Three battery packs lie side by side in the belly of a small rover, and this part is the floor under them.

Requirements, from the centre of the bay, x across and y along:
- Packs: each 25 wide, 135 long and 47 mm high, 350 g. They slide in sideways by hand.
- One hook-and-loop strap, 20 by 1.2 mm, goes round all three at y = 0 and passes beneath them.
- Frame sides stand left and right, with inner faces 104 mm apart. Each has a hatch for the packs, 138 long and 52 mm high, with its sill 4 mm above the underside of the floor.
- Two cross members, 14 mm thick, sit on the floor at y = ±75. Each has M3 threads at x = ±22, open downward.
- The underside may scrape over debris.
- Quantity: two a year.

The load is small: three packs weigh 10.3 N over a 136 mm span between the cross members. A flat sheet is enough, so this is 2.28 mm 5052, laser-cut, countersunk and anodised, with no bends that could catch on debris.

At mid-span the strap slots leave 97 mm of width, and the bending stress is about 2 MPa.

The sheet is 103 by 164 mm. That leaves 0.5 mm to each frame side and ends flush with the outer faces of the cross members. Four 3.4 mm holes take countersunk M3 x 8 screws from below. Button heads would stand out 1.65 mm into the debris; these lie flush, and need 1.86 mm of the sheet's 2.28.

The strap drops through two slots of 3 by 22 mm at x = ±38.1, right beside the outer packs, so it pulls straight down on them. The slot corners are rounded at 1 mm. The packs come in from the side, lifted 1.7 mm over the hatch's sill, and slide into place on the flat top.

The strap runs 1.2 mm below the underside, where debris would wear it through and free the packs, so it needs a guard. That is a piece of its own, asked of the frame's designer: a 6061 plate 90 mm across, 50 along and 4 thick, 34 g, its front and rear lower edges bevelled by 3 mm. The strap lies in a channel 24 wide and 2 mm deep across its top, with 2 mm of metal beneath. The guard hangs on four countersunk M3 x 6 screws, put in from above at x = ±30, y = ±18.5 and flush with the floor; they reach 3.7 mm into M3 threads tapped through it, and end inside. The strap is laid in before the guard is screwed on, and its ends lie out through the hatches while the packs slide in. The guard's underside is 58 mm above the ground, 4 less than the tray's. The model is the tray alone, with the holes for the guard's screws; until the guard is on, the strap is bare and the rover stays off debris.

The model, in build123d:

```python
"""Battery tray. z = 0 is the ground, 62 mm below its underside."""

from build123d import *

WHEELBASE = 370
STAY_PIVOT = 110
SHEET = 2.28
FRAME_X = 52
FRAME_KEEL = 62
MEMBER_T = 14
PACK, CRADLE_SCREW_X = (25, 135, 47), 22  # 7.2 V stick packs and their tray
STRAP_W, STRAP_T = 20, 1.2
PIVOT_Y = WHEELBASE / 2 - STAY_PIVOT

SIDES = (1, -1)
GUARD_SCREWS = [(i * 30, j * 18.5) for i in SIDES for j in SIDES]  # they hold the strap's guard, a piece of its own


def countersink(d, head, depth, *places):
    """Holes that run down the z of each place."""
    with Locations(*places):
        CounterSinkHole(d / 2, head / 2, depth, 90)


with BuildPart() as tray:
    with BuildSketch(Plane.XY.offset(FRAME_KEEL)):
        RectangleRounded(2 * FRAME_X - 1, 2 * PIVOT_Y + MEMBER_T, 3)
        with Locations(*[(s * (1.5 * PACK[0] + STRAP_T / 2), 0) for s in SIDES]):
            RectangleRounded(3, STRAP_W + 2, 1, mode=Mode.SUBTRACT)
    extrude(amount=SHEET)
    countersink(3.4, 6.8, SHEET, *[Pos(i * CRADLE_SCREW_X, j * PIVOT_Y, FRAME_KEEL) * Rot(180, 0, 0) for i in SIDES for j in SIDES])  # from below
    countersink(3.4, 6.8, SHEET, *[(*p, FRAME_KEEL + SHEET) for p in GUARD_SCREWS])  # from above

result = tray.part
```
